When a technician undoes a heat sink, its two nuts must not fall out of the base. This part sits on the nut's lower end and catches under the base.

- The nut's neck is 5.2 mm in diameter. Once this part is on, the neck's end is flared to 6.4 mm to hold it.
- Between the nut's shoulder and the processor's lid there is 1.8 mm in height, of which the flare needs 0.5 mm.
- The hole it must not pass through is 7.05 mm wide at the catching face.
- Around that hole is a recess of 9 mm. The nut floats 0.35 mm to any side in it.
- It carries no clamp load, only the nut's weight and a pull by hand.
- It should not come off or spring away during service.
- 200,000 a year.

A closed ring cannot spring off the way an open clip can, and the flared neck makes it possible: the ring slips on first and the flare locks it. It is stamped from stainless steel 304 and tumbled to take off the burr.

Three fits set the size. The 5.3 mm bore slides over the 5.2 mm neck and is caught by the 6.4 mm flare. The outside has to exceed the 7.05 mm hole, yet move 0.4 mm to each side (float plus bore play) within a 9 mm recess, so it may be 8.2 mm at most; 8 mm satisfies both.

At 1 mm thick, the ring and the 0.5 mm flare use 1.5 of the 1.8 mm available. The web is then 1.35 mm wide, more than the thickness, so it blanks cleanly.

The part in CadQuery (millimetres):

```python
"""Retainer. A closed steel ring, held between the nut's shoulder and its flared lip."""

import cadquery as cq

RING_D = 8
RING_BORE = 5.3
RING_T = 1

result = cq.Workplane("XY").circle(RING_D / 2).circle(RING_BORE / 2).extrude(RING_T)
```
